- Job: the weatherproof lid over a spraying drone's electronics, and the seat for its satellite receiver.
- Datum: the body's top rim, z = 0, with its centre at x = y = 0 and the nose toward -y.
- Body: many-sided outline of 340 x 340 mm. Six M3 inserts on a 159 mm radius, every 60 degrees from +x, in posts level with the rim. The body is glass-filled nylon.
- Seal: a foam band 4 mm wide on the rim, to be squeezed from 1.8 to 1.2 mm.
- Beneath: electronics up to z = 15; a cable along the centreline up to z = 30.
- Receiver base: 74 mm round, centred at y = 36, on three 2.9 mm tapping screws at (0, -7) and (±22, 50). One 3 mm cable passes through a grommet for an 8 mm hole at its centre.
- Outdoors, 0 to 45 °C, rotor wash, daily hosing.
- 3,000 a year.

The lid is large, light and visible, so it is moulded in ABS with a 2 mm wall and painted. A flat lid of that thickness would drum in the rotor wash. This one is built from stepped spherical domes with radii of 440 to 700 mm, and the creases between them stiffen it. The crown stands 47 mm over the body's rim, which clears the cable.

Six posts reach down to the body's own posts. They stop the screws at the point where the lid's edge is 1.2 mm above the rim, so the foam is always squeezed by a third. The screw heads sink into 6.6 mm wells. These stand inside the foam, and hosed water runs down the holes round the screws. Each post therefore has a recess in its foot, 6.9 mm across and 0.75 mm deep, which holds an EPDM O-ring of 5 x 1 mm. The screw squeezes the ring by a quarter against the top of the body's post, round the insert, whose hole is blind, so the water gets no further. A 6 mm sealing washer under the head would bear on as little as 0.4 mm beyond the ends of the slotted hole, and would leave the lid less room to slide.

ABS expands more than glass-filled nylon: over 159 mm and 40 K the difference is about 0.35 mm. The screw holes are therefore radial slots of 3.4 x 4.4 mm. Three bosses with 2.3 mm pilots take the receiver's screws, and a tapered 8 mm hole takes the grommet.

The model, in CadQuery:

```python
"""Canopy. The body's top rim, the brief's z = 0, is at z = 30 here."""

import math
import cadquery as cq

ARMS, ARM_PITCH = range(6), 60
CORE_DRAFT, DRAFT = (math.tan(math.radians(angle)) for angle in (0.6, 1.5))
WALL_BLEND = 1
POCKET_BLEND = 0.8
M3_CLEAR = 3.4
TAPPING_PILOT = 2.3
OUTLINE_QUARTER = [(170, 33), (137, 64), (113, 131), (46, 170)]
BODY_FACE = OUTLINE_QUARTER[0][0]
BODY_TOP = 30
CANOPY_SCREW_R = 159
WIRE_PORT_D = 8
SEAL_GAP = 1.2
CANOPY_RIM, CANOPY_WALL, CREASE_SLOPE = BODY_TOP + SEAL_GAP, 2, 0.9
WING_DOME, REAR_DOME, FRONT_DOME, SPINE_DOME = (60, 700), (66.5, 600), (69.5, 520), (77, 440)
SPINE_CREASE = [(47, -190), (61, -125), (68, -60), (69, 0), (66, 60), (59, 125), (46, 190)]
FRONT_CREASE = [(103, -190), (117, -100), (125, -28), (50, 12)]
REAR_CREASE = [(118, -70), (122, 30), (101, 46), (90, 105), (73, 190)]
CANOPY_SEAT, CANOPY_BOSS_D, CANOPY_HEAD_ROOM = 37.5, 9, 6.6
TIER_STEP = 0.2  # inside the skirt
CANOPY_SLOT = 4.4  # each screw's hole is that long toward the middle, as canopy and body shrink differently
CANOPY_RING_SEAT = (6.9, 0.75)  # diameter and depth of the recess in each post's foot, for an O-ring of 5 x 1 that stops water from the screw's well
PUCK_Y = 36
PUCK_SCREWS = [(0, -7), (22, 50), (-22, 50)]
UP, DOWN = (0, 0, 1), (0, 0, -1)


def inset(points, by):
    """An anticlockwise polygon with every side moved inward."""
    corners = [cq.Vector(*p) for p in points]
    inward = [cq.Vector(0, 0, 1).cross(b - a).normalized() for a, b in zip(corners, corners[1:] + corners[:1])]
    return [(c + (m + n) * (by / (1 + m.dot(n)))).toTuple()[:2] for c, m, n in zip(corners, inward[-1:] + inward, inward)]


def pin(at, way, d, length, draft=0.0):
    """A round pin or hole of diameter d at its start, narrowing along way."""
    if draft:
        return cq.Solid.makeCone(d / 2, d / 2 - draft * length, length, cq.Vector(*at), cq.Vector(*way))
    return cq.Solid.makeCylinder(d / 2, length, cq.Vector(*at), cq.Vector(*way))


def mirrored(half):
    """A polygon from its half at x > 0, listed from -y to +y."""
    return [*half, *[(-x, y) for x, y in reversed(half)]]


OUTLINE = mirrored([*[(x, -y) for x, y in reversed(OUTLINE_QUARTER)], *OUTLINE_QUARTER])
ROUND_ARMS = [cq.Location((0, 0, 0), (0, 0, 1), ARM_PITCH * k) for k in ARMS]


def group(shapes):
    """Several shapes on one workplane."""
    return cq.Workplane("XY").newObject(shapes)


def dome(apex, radius):
    """A whole sphere with its top at the apex; its poles and seam lie out of the way."""
    return cq.Workplane(cq.Plane((0, 0, apex - radius), (0, 0, -1), (1, 0, 0))).sphere(radius)


def dome_z(cap, x, y):
    return cap[0] - cap[1] + math.sqrt(cap[1] ** 2 - x * x - y * y)


def section(by, radius, z):
    """The outline moved inward, with round corners, at height z."""
    points = inset(OUTLINE, by)
    return cq.Sketch().polygon([*points, points[0]]).vertices().fillet(radius).moved(cq.Location((0, 0, z)))


def vault(cap, wall, step=0):
    """What lies under a dome and inside the canopy's skirt. Under the full wall a blend joins the two, and each tier steps in on the blend below."""
    hollow = wall == CANOPY_WALL
    skirt = wall + step * TIER_STEP * hollow
    rim = section(skirt - 0.17 * bool(wall), 8 - skirt, CANOPY_RIM - 2 * bool(wall))
    crown = section(skirt + 8, 8 - skirt, CANOPY_RIM + 48)
    form = (
        cq.Workplane("XY")
        .placeSketch(rim, crown)
        .loft(ruled=True)
        .intersect(dome(cap[0] - wall, cap[1] - wall))
    )
    if hollow:
        form = form.faces("%SPHERE").edges().fillet(WALL_BLEND)
    return form


def tier(crease, lower, upper, wall, step=1, curved=False):
    """The raised field inside a crease that lies on the lower dome; its sides slope up to the upper dome."""
    def ring(z):
        half = [cq.Vector(x - CREASE_SLOPE * (z - dome_z(lower, x, y) + wall) - wall * 0.5, y, z) for x, y in crease]
        half[0].y += wall * (half[0].y > -BODY_FACE)
        half[-1].y -= wall
        other = [cq.Vector(-p.x, p.y, z) for p in reversed(half)]
        if curved:
            steps = list(range(len(half)))
            return cq.Wire.assembleEdges([
                cq.Edge.makeSpline(half, parameters=steps),
                cq.Edge.makeLine(half[-1], other[0]),
                cq.Edge.makeSpline(other, parameters=steps),
                cq.Edge.makeLine(other[-1], half[0]),
            ])
        return cq.Wire.makePolygon(half + other, close=True)
    field = cq.Solid.makeLoft([ring(BODY_TOP - 5), ring(upper[0] + 1)], True)
    return cq.Workplane(obj=field).intersect(vault(upper, wall, step))


def canopy_form(wall=0):
    """The outside of the canopy, or with a wall the room under it."""
    return (
        vault(WING_DOME, wall)
        .union(tier(REAR_CREASE, WING_DOME, REAR_DOME, wall))
        .union(tier(FRONT_CREASE, WING_DOME, FRONT_DOME, wall))
        .union(tier(SPINE_CREASE, REAR_DOME, SPINE_DOME, wall, step=2, curved=True))
    )


def canopy_posts():
    """What hangs under the canopy, up to the middle of its wall: posts for its six screws, and bosses for the base of the receiver, the puck."""
    room = canopy_form(CANOPY_WALL / 2).val()
    post = pin((CANOPY_SCREW_R, 0, BODY_TOP), UP, CANOPY_BOSS_D, 20, -DRAFT)
    posts = [post.moved(turn).intersect(room) for turn in ROUND_ARMS]
    return group(posts + [pin((x, y, dome_z(SPINE_DOME, x, y) - 1), DOWN, 6, 9, DRAFT) for x, y in PUCK_SCREWS])


def post_roots(canopy):
    """The edges where posts and bosses meet the ceiling."""
    angles = [math.radians(ARM_PITCH * k) for k in ARMS]
    places = [(CANOPY_SCREW_R * math.cos(a), CANOPY_SCREW_R * math.sin(a), WING_DOME) for a in angles]
    places += [(x, y, SPINE_DOME) for x, y in PUCK_SCREWS]
    edges = []
    for x, y, cap in places:
        if y < 2 * PUCK_Y:  # the rear two stand on a crease
            z = dome_z(cap, x, y)
            box = cq.selectors.BoxSelector((x - 6, y - 6, z - 5), (x + 6, y + 6, z + 5), boundingbox=True)
            edges += canopy.edges(box).vals()
    return edges


def make_canopy():
    canopy = canopy_form().cut(canopy_form(CANOPY_WALL)).union(canopy_posts())
    canopy = canopy.newObject(post_roots(canopy)).fillet(POCKET_BLEND)

    head_room = pin((CANOPY_SCREW_R, 0, CANOPY_SEAT), UP, CANOPY_HEAD_ROOM, 15, -DRAFT)
    ring_seat = pin((CANOPY_SCREW_R, 0, BODY_TOP), UP, *CANOPY_RING_SEAT, CORE_DRAFT)
    slots = (
        cq.Workplane("XY", origin=(0, 0, BODY_TOP))
        .polarArray(CANOPY_SCREW_R, 0, 360, len(ARMS))
        .slot2D(CANOPY_SLOT, M3_CLEAR)
        .extrude(CANOPY_SEAT - BODY_TOP, taper=-0.6)
    )
    pilots = [pin((x, y, SPINE_DOME[0]), DOWN, TAPPING_PILOT, SPINE_DOME[0] - dome_z(SPINE_DOME, x, y) + 8.8) for x, y in PUCK_SCREWS]
    return (
        canopy
        .cut(group([head_room.moved(turn) for turn in ROUND_ARMS]))
        .cut(group([ring_seat.moved(turn) for turn in ROUND_ARMS]))
        .cut(slots)
        .cut(group(pilots))
        .cut(group([pin((0, PUCK_Y, SPINE_DOME[0]), DOWN, WIRE_PORT_D, 6, DRAFT)]))
    )


result = make_canopy()
```
